- One of two upright rods on which a weight stack slides. 2,000 a year.
- Datum: the rod's foot, which rests on the inner floor of a hollow sill. The sill's top wall, 114 mm up, has a 25.5 mm hole.
- Plastic bushes with a 25.5 mm bore run on it, never higher than 841 mm.
- Overhead, the frame's lowest part is at 1,489 mm. The weights must go on over the rod's top with the frame standing; the tallest piece is 110 mm.
- A 25 mm stub then drops through the frame onto the rod, with a spigot 15.85 mm in diameter and 25 mm long.
- Runs dry, near sweat and cleaning fluid, for years.

The gap over the rod decides its length. At 1,363 mm it leaves 126 mm below the frame, so a 110 mm piece passes over the top with 16 mm in hand. The joint with the stub is then more than 500 mm above the bushes' highest point, so no bush ever crosses it.

The diameter is 25 mm, 0.5 mm under the bushes' bore. The top has a 16 mm hole, 33 mm deep. The spigot is only 25 mm long, so the stub lands on its shoulder and not on the hole's bottom.

The rod is C45 ground bar, sawn to length, drilled at one end and hard chromed. The ground surface needs no turning. The chrome keeps it smooth and free of rust without grease, which would collect dust. The foot stays plain, since the sill's hole locates it.

The model, in CadQuery:

```python
"""Guide rod."""

import cadquery as cq

WALL = 3
PLATE_T = 8
PAD_T = 6
FRAME_TOP = 1510
ROD_D = 25
ROD_GAP, ROD_SPIGOT = 130, (16, 25)  # the plates go on and off between the rods' tops and the beam
BASE_Z = PAD_T + PLATE_T

ROD_L = FRAME_TOP - ROD_GAP - BASE_Z - WALL

result = (
    cq.Workplane("XY")
    .circle(ROD_D / 2)
    .extrude(ROD_L)
    .faces(">Z")
    .workplane()
    .hole(ROD_SPIGOT[0], ROD_SPIGOT[1] + 8)
)
```
